This case joins reducer, motor and brake of a robot arm's joint into one unit, which is pushed into the arm's housing.

Datum: the seat of the reducer's flange; depths run to the rear.

- Reducer: body 90 mm, 27.5 mm deep; flange 115 mm, with twelve M4 screws on a 102 mm circle. They go on into the housing, whose face lies at 3 mm.
- Housing bore: 94.04 mm, 14 mm long from that face. Behind it the housing stands clear of the case.
- Stator: 85 mm across, from 35 to 48 mm, held by retaining compound. Its windings, 80.6 mm across, stand out 5.5 mm at each end.
- The rotor's rear bearing, 37 mm outside and 7 mm wide, lies from 55 to 62 mm. It must slide under a wave washer.
- Brake: against a face at 63.5 mm, three M3 on 78 mm, 3.2 N m.
- A 4 mm motor cable leaves to the rear, 37.8 mm from the axis.
- A 3 mm pin clocks the parts, on the 102 mm circle.
- Air gap: 0.6 mm. Motor peak: 3.4 N m.
- 240 a year.

A 0.6 mm air gap leaves little room for error between stator, bearing and reducer. The case is therefore turned from 6061, outside first. The three seats are then bored from the front in one chucking, which makes them concentric by the machine and not by fits.

That order asks for bores that narrow inward: 90.02 mm for the reducer, 85.06 for the stator, 81.6 past its windings and 37.03 for the bearing. A ledge at 48 mm sets the stator's depth. The bearing's bore is plain and goes right through, so the bearing can slide.

The 3 mm flange is clamped between reducer and housing, so the joint's torque goes through the screws and not through the thin wall. That wall is 2 mm round the reducer and over 4 mm round the stator. The housing's bore ends at 17 mm and leaves 0.06 mm of air round the case, so the stator's heat flows forward mostly to the clamped flange, through 25.5 mm of the 2 mm wall, which costs about 0.27 K a watt. The outside fits at 93.92 mm only over its first 26 mm and is relieved behind, for easy entry. The rear wall is 8.5 mm thick and takes the M3 threads.

The model, in OpenSCAD:

```openscad
// Large motor case.

$fn = 192;
eps = 0.01;

CASE_FLANGE = 3;
PRESS = 0.03;  // a hole is reamed so much under the m6 pin that is pressed into it
CASE_DOWEL = 3;
WAVE_H = 1.5;  // a wave washer as fitted; free, it stands 3 high

flange = 115;
pcd = 102;
bolts = 12;
body = 90;
depth = 27.5;
motor = 85;
stack = 13;
winding = 5.5;
rim = 2.2;
stack_z = -35;
bearing = ["6805", 25, 37, 7];
post_pcd = 78;
lead_r = 37.8;
lead = 4;

case = body + 4;
wall_z = stack_z - stack - winding - 1.5;  // inner face of the case's rear wall
rear_z = wall_z - bearing[3] - WAVE_H;
CLEARANCE = 4.5;  // M4

module circle_of(pcd, count, start = 0, z = 0) {
    for (k = [0 : count - 1])
        rotate([0, 0, start + k * 360 / count])
            translate([pcd / 2, 0, z])
                children();
}

// Goes down from its place.
module hole(d, depth) {
    translate([0, 0, -depth - eps])
        cylinder(d = d, h = depth + 2 * eps);
}

// Revolves an outline of [diameter, z] about the z axis.
module turned(profile) {
    rotate_extrude()
        polygon([for (p = profile) [p[0] / 2, p[1]]]);
}

// One pin through the motor case's flange clocks reducer, case and housing. Its diamond head leaves the centring of the reducer to the case's bore.
module case_dowel(z = 0) {
    circle_of(pcd, 1, 180 / bolts, z)
        children();
}

module lead_way(z) {
    rotate([0, 0, 60])
        translate([lead_r, 0, z])
            children();
}

// The rear bearing slides in its plain bore.
module motor_case() {
    spigot = case - 0.08;
    stator = motor + 0.06;
    seat = bearing[2] + 0.03;
    foot = stack_z - stack;
    shoulder = motor - 2 * rim + 1;

    difference() {
        turned([
            [body + 1, 0],
            [flange, 0],
            [flange, -CASE_FLANGE],
            [spigot, -CASE_FLANGE],
            [spigot, -CASE_FLANGE - 26],
            [case - 0.6, -CASE_FLANGE - 27],
            [case - 0.6, rear_z + 1],
            [case - 2.6, rear_z],
            [seat + 0.6, rear_z],
            [seat, rear_z + 0.3],
            [seat, wall_z - 0.4],
            [seat + 0.8, wall_z],
            [shoulder, wall_z],
            [shoulder, foot],
            [stator, foot],
            [stator, -depth - 1.5],
            [stator + 1, -depth - 1],
            [body + 0.02, -depth - 1],
            [body + 0.02, -0.5]
        ]);
        circle_of(pcd, bolts)
            hole(CLEARANCE, CASE_FLANGE);
        circle_of(post_pcd, 3, 0, wall_z)
            hole(3, wall_z - rear_z);
        case_dowel()
            hole(CASE_DOWEL - PRESS, CASE_FLANGE);
        lead_way(wall_z)
            hole(lead + 1.2, wall_z - rear_z);
    }
}

motor_case();
```
